To change a portal vehicle's width, a round steel bar of 45 mm slides out of the centre frame through this guide. All distances run inward from the guide's outer mouth. A plastic bush, 53.8 mm outside and 40 mm long, sits in the mouth, held by an M5 screw 12 mm in; a 10 mm lock pin crosses guide, bush and bar at the same depth, square to that screw. Three 40 mm frame tubes are welded on around 45 mm. At full travel a cross pin in the bar, 8 mm thick and 60 mm long, must be stopped with its axis at 119 mm. From about 600 mm inward a boom sweeps through. The lock pin carries 2 kN along the bar. Ten a year, in dust and rain.

Everything happens near the mouth, and the boom needs the middle of the vehicle, so this is a short sleeve and not a tube right across. I saw it 115 mm long from 60 x 4.5 mm S355 tube. Its plain inner end is then the travel stop: the 60 mm cross pin cannot enter the 51 mm bore.

The mouth is bored to 54 mm for 40 mm. This leaves a 3 mm wall and a 1.5 mm shoulder behind the bush. A 1 mm lead-in helps the bush in. The lock pin has a 10.5 mm hole through both walls, and 2 kN on them gives 2,000/(2 x 10 x 3) = 33 MPa. The M5 thread goes through one wall, a quarter turn round.

Three tubes are welded on close to the seat, and their heat would distort it. Seat, pin hole and thread are therefore cut after welding. The bore stays free of powder coat and is waxed.

CAD program (build123d, mm):

```python
"""Guide sleeve. A short guide on each side leaves the middle free for the boom.

The origin is the middle of the inner end; x runs outward, and the mouth is at x = 115.
"""

from build123d import *

X, Y, Z = Vector(1, 0, 0), Vector(0, 1, 0), Vector(0, 0, 1)
BASE = (Align.CENTER, Align.CENTER, Align.MIN)
SLEEVE = (60, 4.5)
SLEEVE_R = SLEEVE[0] / 2
TRACK_IN = 200
SLEEVE_IN_X = 955
CAGE_END_X = SLEEVE_IN_X - TRACK_IN
LEAD_IN = 1
GUIDE_SEAT_D = 54
GUIDE_L = 40
GUIDE_ROOT_X = 640
LOCK_X = CAGE_END_X - 12
LOCK_HOLE = 10.5
PIN_WAY, KEEPER_WAY = (Y + Z).normalized(), (Y - Z).normalized()  # the lock pin and the bush's screw lie at 45 degrees to the frame tubes


def at(origin, z=Z, x=None):
    """A place with its own z, and if given its own x, pointing the ways named."""
    z = Vector(z)
    return Plane(Vector(origin), x_dir=x or (Y if abs(z.X) > 0.9 else X), z_dir=z).location


def bore(start, way, d, depth):
    """A flat-ended hole in the piece that is being built."""
    with Locations(at(start, way)):
        Cylinder(d / 2, depth, align=BASE, mode=Mode.SUBTRACT)


def bored_seat(start, way, d, depth):
    """A bore with a lead-in, and the tool's point at its floor."""
    bore(start, way, d, depth)
    with Locations(at(start, way)):
        Cone(d / 2 + LEAD_IN, d / 2, LEAD_IN, align=BASE, mode=Mode.SUBTRACT)
    with Locations(at(Vector(start) + Vector(way) * depth, way)):
        Cone(d / 2, 0, 0.3 * d, align=BASE, mode=Mode.SUBTRACT)


class Tube:
    """A length of tube, given where it lies in its frame. Its own origin is its first corner, with x along the first straight.

    notches: (point, direction, diameter) of the tubes that it is notched onto; holes: (start, direction, diameter, depth).
    reams, seats, pin_holes and taps are given like holes, and are cut after welding.
    """

    def __init__(self, size, *corners, radius=0, up=X, notches=(), holes=(), reams=(), seats=(), pin_holes=(), taps=()):
        self.size, self.radius = size, radius
        corners = [Vector(c) for c in corners]
        plane = Plane(corners[0], x_dir=corners[1] - corners[0], z_dir=up)
        self.place = plane.location
        self.corners = [plane.to_local_coords(c) for c in corners]
        self.length = self.corners[1].X
        reach = 2 * max(size[:2])
        notches = [(Vector(p) - way * reach, way, d, 2 * reach) for p, way, d in notches]

        def own(cuts):
            return [(plane.to_local_coords(Vector(p)), plane.to_local_coords(plane.origin + way), d, depth) for p, way, d, depth in cuts]

        self.notches, self.holes, self.reams, self.seats, self.pin_holes, self.taps = map(own, (notches, holes, reams, seats, pin_holes, taps))


def cross_holes(places, d, reach=SLEEVE_R + 5):
    """Pin holes through a sleeve or a bar that lies along x."""
    return [(X * x + PIN_WAY * reach, -PIN_WAY, d, 2 * reach) for x in places]


def guide(start_x, *hands, **more):
    """A tube of the centre frame. Each mouth has a seat for its bush, a hole for the lock pin and a thread for the bush's screw."""
    return Tube(SLEEVE, X * start_x, X * CAGE_END_X, up=PIN_WAY, seats=[(X * hand * CAGE_END_X, X * -hand, GUIDE_SEAT_D, GUIDE_L) for hand in hands],
                pin_holes=cross_holes([hand * LOCK_X for hand in hands], LOCK_HOLE),
                taps=[(X * hand * LOCK_X + KEEPER_WAY * SLEEVE_R, -KEEPER_WAY, 5, SLEEVE[1]) for hand in hands], **more)


GUIDE_SLEEVE = guide(GUIDE_ROOT_X, 1)
member = GUIDE_SLEEVE

with BuildPart() as piece:
    with BuildSketch(Plane.YZ):
        if len(member.size) == 2:
            d, wall = member.size
            Circle(d / 2)
            Circle(d / 2 - wall, mode=Mode.SUBTRACT)
        else:
            w, h, wall = member.size
            RectangleRounded(w, h, 1.5 * wall)
            RectangleRounded(w - 2 * wall, h - 2 * wall, 0.5 * wall, mode=Mode.SUBTRACT)
    if member.radius:
        with BuildLine() as centre_line:
            FilletPolyline(*member.corners, radius=member.radius)
        sweep(path=centre_line.wire())
    else:
        extrude(amount=member.length)
    for cut in member.seats:
        bored_seat(*cut)
    for cut in member.notches + member.holes + member.reams + member.pin_holes + member.taps:
        bore(*cut)

result = piece.part
```
